Wanted: a wall between the pump and the electrical compartment of an AGV, which also carries equipment on both faces. 40 a year.

Depths are measured back from the front face of the post that holds it, heights above the floor.
- The post is a steel tube, 50 mm deep, from 480 to 1,170 mm high, with horizontal members welded across both its ends. The wall is welded to its side.
- Pump unit, 17 kg with oil: two M10 bolts at depths of 145 and 225 mm, 740 mm high. Its centre stands 72 mm off the wall. The face that bears on the wall is 80 mm high, with the bolts at half its height. The threads are in the pump.
- A relay panel on the other face: M4 screws 77 mm deep, at heights of 640, 825 and 1,015 mm.
- A connector on that face: M4 screws 85 mm deep, at heights of 1,055 and 1,145 mm.
- The screws for panel and connector can't be reached from behind.

A flat sheet is enough, because the post holds it over almost its whole height. It is 4 mm S235, laser-cut, tapped, welded to the post and painted with the frame.

It is 680 mm high, from 485 to 1,165 mm, which leaves 5 mm of bare post at each end, clear of the corner welds. It begins 10 mm behind the post's front face and is 245 mm deep. That takes it 30 mm past the rear pump bolt.

The pump pulls down with 167 N, 72 mm off the sheet, and so twists it with 12 N m. The pump bears on only 80 mm of the height. If a strip that high took the whole twist to the post, it would see about 28 MPa in shear, a fifth of what S235 bears before it yields, and the sheet above and below helps it. In its own plane the sheet is far stiffer still.

The pump's holes are 11 mm, plain, as the bolts screw into the pump from the other face. The five M4 holes are tapped. 4 mm of sheet gives them one diameter of thread, enough for a light panel and a connector, and no nuts are needed behind.

The part in CadQuery (millimetres):

```python
"""Partition. The post's front face lies at y = -1145, and y runs back from it; z is the height above the floor. The pump sits on the face at x = 0."""

import cadquery as cq

CLEARANCE = {3: 3.4, 4: 4.5, 5: 5.5, 6: 6.6, 8: 9, 10: 11, 12: 13.5}
WEB_TOP = 440
DRIVE_PLATE_T = 20
DRIVE_TOP = WEB_TOP + DRIVE_PLATE_T
TRAY_FITTING_SCREWS = [(0, -45), (0, 45)]
TUBE = (20, 50, 2)
BAY_Y = -1120
BAY_TOP = 1170
BAY_BACK = BAY_Y + TUBE[1] / 2
RELAY_PANEL_SCREWS = [(BAY_BACK + 27, z) for z in (640, 825, 1015)]
PARTITION_T = 4
HOOD_PLUG_AT = (-1060, 1100)  # the connector's middle, as y and z
PUMP_AT = (-960, 740)
PUMP_BOLTS = [(-40, 0), (40, 0)]


def moved(points, u, v):
    return [(p + u, q + v) for p, q in points]


POST_SPAN = (DRIVE_TOP + TUBE[0], BAY_TOP)

y0, y1 = BAY_Y - 15, PUMP_AT[0] + 70
z0, z1 = POST_SPAN[0] + 5, BAY_TOP - 5

plate = (
    cq.Workplane("YZ")
    .moveTo((y0 + y1) / 2, (z0 + z1) / 2)
    .rect(y1 - y0, z1 - z0)
    .extrude(PARTITION_T)
    .edges("|X")
    .fillet(5)
    .pushPoints(moved(PUMP_BOLTS, *PUMP_AT))
    .circle(CLEARANCE[10] / 2)
    .cutBlind(PARTITION_T)
    .pushPoints(RELAY_PANEL_SCREWS + moved(TRAY_FITTING_SCREWS, *HOOD_PLUG_AT))
    .circle(4 / 2)
    .cutBlind(PARTITION_T)
)

result = plate
```
